This wall closes the left of a crane's power pack and holds one end of its handrail. From the ground under the slewing axis, x forwards, y left and z up, its inner face lies at y 275. The frame's top, at z 371.4, has M8 threads at y 245 and x −720, −500 and −250. Outside sits a rim with M6 threads at (−762, 520), (−762, 660), (−600, 780), (−330, 733), (−183, 620), (−300, 402) and (−620, 402), and a panel with M6 screws at (−734, 600), (−470, 725), (−211, 600) and (−410, 435). The hood's top rises from (−172, 705) to (−570, 955) and falls at 45° to (−778, 747). The rail's M10 screw is at (−748, 1075). Someone may lean on the rail with 500 N. Fitters need to reach inside. 150 a year, outdoors.

I make wall and handrail bracket as one piece of 4.76 mm S235, laser cut, so the rail needs no bracket of its own. If this wall took the whole 500 N along the machine, the rail's 704 mm height over the 470 mm between the end bolts would lift the wall at an end bolt with about 750 N. The wall's middle stands 32 mm outside the bolts and the foot's edge only 17 mm inside them, so prying can raise that bolt's load to 750 × 49 / 17, about 2.2 kN: still little for an M8.

The lower edge folds inwards to y 228 and makes a foot with three 9 mm holes. The foot brings the bolts inside the hood and stiffens the wall's base.

The upper edge follows the hood's two slopes, then rises to an arm round the rail's screw. A window about 495 mm long lies behind the panel: with the panel off, a fitter can reach in and the wall stays put. It is set well inside the rim, so every rim and panel screw still has plate round it.

The rim's holes are 6.6 mm clearance. The panel's four are threaded M6 in the wall itself, which gives nearly five turns.

The part in build123d (millimetres):

```python
"""Left hood wall, mirrored from the right one.

The finished part lies on its side: x is the brief's x, y is the brief's height z, and z runs inwards from the wall's inner face (the brief's y 275).
"""

import math
from build123d import *

T2 = 1.9
T3 = 3.04
T5 = 4.76
T6 = 6.35
BEND_RADIUS = {T2: 2.5, T3: 4, T5: 7.5}
CLEAR = {3: 3.4, 4: 4.5, 5: 5.5, 6: 6.6, 8: 9, 10: 11, 12: 13.5, 16: 17.5}
TAIL_X = -780
FRAME_Z = 365
TOP_Z = FRAME_Z + T6
FENDER_Y = 275
WALL_FRONT, WALL_FOOT_Y, WALL_REAR, WALL_STEP = -165, 228, -803, 655
WALL_BOLTS = [(x, 245) for x in (-720, -500, -250)]
RIM_REAR, RIM_FRONT, RIM_Z, RIM_TOP, RIM_SLOPE, RIM_WIDTH, RIM_RADIUS = -785, -160, 384, 722, 10, 35, 105
RIM_SCREWS = [(-762, 520), (-762, 660), (-600, 780), (-330, 733), (-183, 620), (-300, 402), (-620, 402)]
PANEL_SCREWS = [(-734, 600), (-470, 725), (-211, 600), (-410, 435)]
HANDRAIL = (-748, 1075)
UP = Rot(0, 0, 0)
OUT = {1: Rot(-90, 0, 0), -1: Rot(90, 0, 0)}
LOW = (Align.CENTER, Align.CENTER, Align.MIN)


def polar(radius, angle, centre=(0, 0)):
    return (centre[0] + radius * math.cos(math.radians(angle)), centre[1] + radius * math.sin(math.radians(angle)))


def heading(a, b):
    return math.degrees(math.atan2(b[1] - a[1], b[0] - a[0]))


def rounded_corners(corners, radii):
    """For each corner of a polygon: where its arc starts, its middle and its end."""
    arcs = []
    for before, corner, after, r in zip(corners[-1:] + corners[:-1], corners, corners[1:] + corners[:1], radii):
        a, b = (before - corner).normalized(), (after - corner).normalized()
        half = math.acos(max(-1, min(1, a.dot(b)))) / 2
        if r and half < math.pi / 2 - 1e-4:
            arcs.append((corner + a * (r / math.tan(half)), corner + (a + b).normalized() * (r / math.sin(half) - r), corner + b * (r / math.tan(half))))
        else:
            arcs.append((corner, None, corner))
    return arcs


def outline(*corners, mode=Mode.ADD):
    """A polygon in the open sketch; a corner is (x, y) or (x, y, radius)."""
    arcs = rounded_corners([Vector(c[:2]) for c in corners], [c[2] if len(c) == 3 else 0 for c in corners])
    edges = []
    for (start, middle, end), (following, _, _) in zip(arcs, arcs[1:] + arcs[:1]):
        if middle is not None:
            edges.append(Edge.make_three_point_arc(start, middle, end))
        if (following - end).length > 1e-6:
            edges.append(Edge.make_line(end, following))
    add(Face(Wire(edges)), mode=mode)


def holes(d, points):
    with Locations(*points):
        Circle(d / 2, mode=Mode.SUBTRACT)


def folded(line, t):
    """Section of folded sheet that lies to the left of the line; a corner may give its own inner radius."""
    ways = [heading(a, b) for a, b in zip(line, line[1:])]
    near, far = [], []
    for corner, before, after in zip(line, [ways[0], *ways], [*ways, ways[-1]]):
        turn = (after - before + 180) % 360 - 180
        r = corner[2] if len(corner) == 3 else BEND_RADIUS[t]
        near.append((*corner[:2], turn and r + t * (turn > 0)))
        far.append((*polar(t / math.cos(math.radians(turn / 2)), before + turn / 2 + 90, corner), turn and r + t * (turn < 0)))
    outline(*near, *far[::-1])


def rounds(*steps, at=UP, mode=Mode.ADD):
    """Cylinders (diameter, from, to) along the z of a place."""
    for d, z0, z1 in steps:
        with Locations(at * Pos(0, 0, z0)):
            Cylinder(d / 2, z1 - z0, align=LOW, mode=mode)


def rim_corners(inset):
    slope = math.radians(RIM_SLOPE)
    top = lambda x: RIM_TOP + (RIM_FRONT - x) * math.tan(slope) - inset / math.cos(slope)
    rear, front, radius = RIM_REAR + inset, RIM_FRONT - inset, RIM_RADIUS - inset
    return [(rear, RIM_Z + inset, radius), (front, RIM_Z + inset, 5), (front, top(front), radius), (rear, top(rear), radius)]


def make_right_hood_wall():
    """The hood's side and the handrail's bracket in one; its foot folds inward."""
    fold = TOP_Z + BEND_RADIUS[T5] + T5 + 5
    with BuildPart() as part:
        with BuildSketch():
            outline((WALL_REAR, fold, 5), (WALL_FRONT, fold), (WALL_FRONT, 706, 95), (-655, 1006, 150), (-728, 1112, 35), (-792, 1112, 35), (-757, 940, 60),
                    (-664, 866, 6), (TAIL_X, 750, 40), (TAIL_X, WALL_STEP, 6), (WALL_REAR, WALL_STEP, 12))
            outline(*rim_corners(RIM_WIDTH + 30), mode=Mode.SUBTRACT)
            holes(CLEAR[6], RIM_SCREWS)
            holes(6, PANEL_SCREWS)
            holes(CLEAR[10], [HANDRAIL])
        extrude(amount=T5)
        with BuildSketch(Plane.YZ.offset(TAIL_X)):
            folded([(fold, T5), (TOP_Z, T5), (TOP_Z, WALL_FOOT_Y - FENDER_Y)], T5)
        extrude(amount=WALL_FRONT - TAIL_X)
        for x, y in WALL_BOLTS:
            rounds((CLEAR[8], -1, T5 + 1), at=Pos(x, TOP_Z, y - FENDER_Y) * OUT[1], mode=Mode.SUBTRACT)
    return part.part


with BuildPart() as part:
    add(mirror(make_right_hood_wall(), Plane.XY, mode=Mode.PRIVATE))

result = part.part
```
